- Holds a drone's battery drawer and carries the box round it. One design serves left and right.
- Datum: the bay's centreline and mid-length; heights from the drawer's running surface.
- Drawer: 57.2 mm wide, enters from the rear, 1 kg pack; 49 N down in a 5 g landing.
- Deck underside: 73 mm up. Two hub posts screw down to the bay through it, 36 mm towards the drone's middle, at ±56 mm. Deck screws: ±36 mm across, ±135 mm along.
- End walls: inner faces at ±213 mm. M3 screws ±36 mm across, 25 mm up; at the rear, drawer screws 9 mm up.
- Landing pushes each end up with 100 N.
- The payload comes within 32 mm of the centreline, up to 70 mm high, from -120 to +120 mm along.
- Pack heat must escape.
- 200 a year.

The bay is a channel for the drawer and a beam from end wall to end wall, so I fold both from one sheet: a hat section, 58 mm wide inside and 73 mm deep, with flanges under the deck. The 1 mm walls end 30 mm from the centreline, clear of the payload.

5052-H32 takes the 1 mm inside bends, where 6061-T6 could crack. The laser cuts the blank, so there is no press tool.

In a landing the end load bends the bay at the posts: 100 N × 157 mm / 73 mm = 215 N in the floor, about 11 MPa in the 20 mm of sheet beside its windows. The walls can therefore be opened into a truss with 8 mm bars, and the floor gets four 40 × 90 mm windows. Both let heat out.

Ears folded out at each end meet the end walls. Holes for clinch nuts take the deck, wall and drawer screws. All holes are mirrored, so either bay fits either side.

CAD program (CadQuery, mm):

```python
"""Battery bay. z = 0 is the top of its floor. It is the same from either end and on either side."""

import cadquery as cq

M3_CLEAR = 3.4
PLATE_T = 2
CLINCH_D = 4.2  # shank of an M3 self-clinching nut
DECK_Z = 130
SHROUD_L = 430
INNER_Y = SHROUD_L / 2 - PLATE_T
DECK_UNDER = DECK_Z - PLATE_T
PACK_X = 92
BAY_W, BAY_Z, BAY_T, BAY_BEND_R, BAY_END_GAP = 58, 55, 1, 1, 3  # inside width, top of the floor, sheet
BAY_L, BAY_H = 2 * (INNER_Y - BAY_END_GAP), DECK_UNDER - BAY_Z
BAY_FLANGE_X, BAY_HOLE_X, BAY_SCREW_Y = 41, 36, 135
BAY_EAR_X, BAY_EAR_Z, LATCH_Z, BAY_SCREW_Z = 43, (3, 33), 9, 25  # heights above the floor
TRUSS_PITCH, TRUSS_BAYS, TRUSS_Z, TRUSS_BAR, TRUSS_CORNER = 50, 8, (5, 69), 8, 4
FLOOR_WINDOW, FLOOR_WINDOWS, FLOOR_PITCH = (40, 90), 4, 100
HUB_POST_AT = PACK_X - BAY_HOLE_X


def grid(x, y):
    """Four places, mirrored about both axes."""
    return [(i * x, j * y) for i in (-1, 1) for j in (-1, 1)]


def truss_windows():
    """The triangular windows of a bay's walls, as cutters through both walls."""
    nodes = [((k - TRUSS_BAYS / 2) * TRUSS_PITCH, TRUSS_Z[k % 2]) for k in range(TRUSS_BAYS + 1)]
    return [
        cq.Workplane("YZ")
        .polyline(nodes[k:k + 3][::1 if k % 2 else -1])
        .close()
        .offset2D(-TRUSS_BAR / 2, "intersection")
        .extrude(BAY_W, both=True)
        .edges("|X")
        .fillet(TRUSS_CORNER)
        for k in range(TRUSS_BAYS - 1)
    ]


def floor_windows():
    return (
        cq.Workplane("XY")
        .rarray(1, FLOOR_PITCH, 1, FLOOR_WINDOWS)
        .rect(*FLOOR_WINDOW)
        .extrude(-BAY_T)
        .edges("|Z")
        .fillet(8)
    )


wall = BAY_W / 2  # inner face of the wall
r_in, r_out = BAY_BEND_R, BAY_BEND_R + BAY_T

# half of the hat section, from the middle of the floor to the flange
hat = (
    cq.Workplane("XZ")
    .moveTo(0, -BAY_T)
    .lineTo(wall - r_in, -BAY_T)
    .tangentArcPoint((r_out, r_out))
    .lineTo(wall + BAY_T, BAY_H - r_out)
    .tangentArcPoint((r_in, r_in))
    .lineTo(BAY_FLANGE_X, BAY_H - BAY_T)
    .lineTo(BAY_FLANGE_X, BAY_H)
    .lineTo(wall + r_out, BAY_H)
    .tangentArcPoint((-r_out, -r_out))
    .lineTo(wall, r_in)
    .tangentArcPoint((-r_in, -r_in))
    .lineTo(0, 0)
    .close()
    .extrude(BAY_L / 2, both=True)
)

# an ear, bent outwards from the end of the wall
ear = (
    cq.Workplane("XY", origin=(0, 0, BAY_EAR_Z[0]))
    .moveTo(wall, BAY_L / 2)
    .lineTo(wall, INNER_Y - r_out)
    .tangentArcPoint((r_out, r_out))
    .lineTo(BAY_EAR_X, INNER_Y)
    .lineTo(BAY_EAR_X, INNER_Y - BAY_T)
    .lineTo(wall + r_out, INNER_Y - BAY_T)
    .tangentArcPoint((-r_in, -r_in))
    .lineTo(wall + BAY_T, BAY_L / 2)
    .close()
    .extrude(BAY_EAR_Z[1] - BAY_EAR_Z[0])
)

half = hat.union(ear).union(ear.mirror("XZ"))
bay = half.union(half.mirror("YZ"))

for window in truss_windows():
    bay = bay.cut(window)
bay = bay.cut(floor_windows())

# holes in the flanges
bay = bay.cut(
    cq.Workplane("XY").pushPoints(grid(BAY_HOLE_X, HUB_POST_AT)).circle(M3_CLEAR / 2).extrude(2 * BAY_H)
)
bay = bay.cut(
    cq.Workplane("XY").pushPoints(grid(BAY_HOLE_X, BAY_SCREW_Y)).circle(CLINCH_D / 2).extrude(2 * BAY_H)
)

# holes in the ears
bay = bay.cut(
    cq.Workplane("XZ")
    .pushPoints([(i * BAY_HOLE_X, z) for i in (-1, 1) for z in (LATCH_Z, BAY_SCREW_Z)])
    .circle(CLINCH_D / 2)
    .extrude(INNER_Y, both=True)
)

result = bay
```
